Every motor in a combat robot drives a worm, and each shaft has its own bearings. This part connects the two shafts, and one design must serve all four drives.

- Both shaft ends carry a flat tang 3.9 mm thick and 4 mm long, as wide as its shaft. The two tangs stand square to each other.
- The shoulders behind the tangs are 11.8 mm apart.
- Shafts: 8 mm on both sides in the claw drives; 12 mm (worm) and 10 mm (motor) in the wheel drives.
- Torque up to 1.9 N m in the wheel drives and 0.4 N m in the claw drives, reversing; speed up to 4,800 rpm.
- The shafts may be slightly out of line. Only torque may pass, neither side load nor thrust.
- The tightest housing bore around it is 18.5 mm.
- Four a year.

Two tangs at right angles suit an Oldham coupling: a loose disc with a crossed slot in each face, which slides sideways to take up the misalignment.

The slots are 4 mm wide, 0.1 mm more than the tangs. They are 4 mm deep in a disc 11 mm long, so a 3 mm web remains between them. The disc is 0.8 mm shorter than the space, 0.4 mm at each end, and passes no thrust.

At 16 mm diameter it covers the widest tang, 12 mm, and can still shift inside the 18.5 mm bore. On the 10 mm tang, 1.9 N m acts as two forces of about 290 N. Each presses on 5 x 3.6 mm, a mean of 16 MPa, which phosphor bronze bears while it slides on steel.

It is turned from bar and chamfered, and the mill cuts one slot, then the other square to it.

The part in FreeCAD (millimetres):

```python
"""Coupling disc."""

import FreeCAD as App
import Part
from FreeCAD import Vector

LEAD_IN = 0.5  # chamfer of the disc's two rims
DISC_D = 16
DISC_L = 11
TANG_T = 4
TANG_L = 4


def barrel(d, z0, z1):
    """A round step on the z axis."""
    return Part.makeCylinder(d / 2, z1 - z0, Vector(0, 0, z0))


disc = barrel(DISC_D, 0, DISC_L)
rims = [e for e in disc.Edges if isinstance(e.Curve, Part.Circle)]
disc = disc.makeChamfer(LEAD_IN, rims)

slot_length = DISC_D + 1
bottom_slot = Part.makeBox(
    slot_length, TANG_T, TANG_L, Vector(-slot_length / 2, -TANG_T / 2, 0)
)
top_slot = Part.makeBox(
    TANG_T, slot_length, TANG_L, Vector(-TANG_T / 2, -slot_length / 2, DISC_L - TANG_L)
)
disc = disc.cut(bottom_slot).cut(top_slot).removeSplitter()

result = disc
Part.show(result)
```
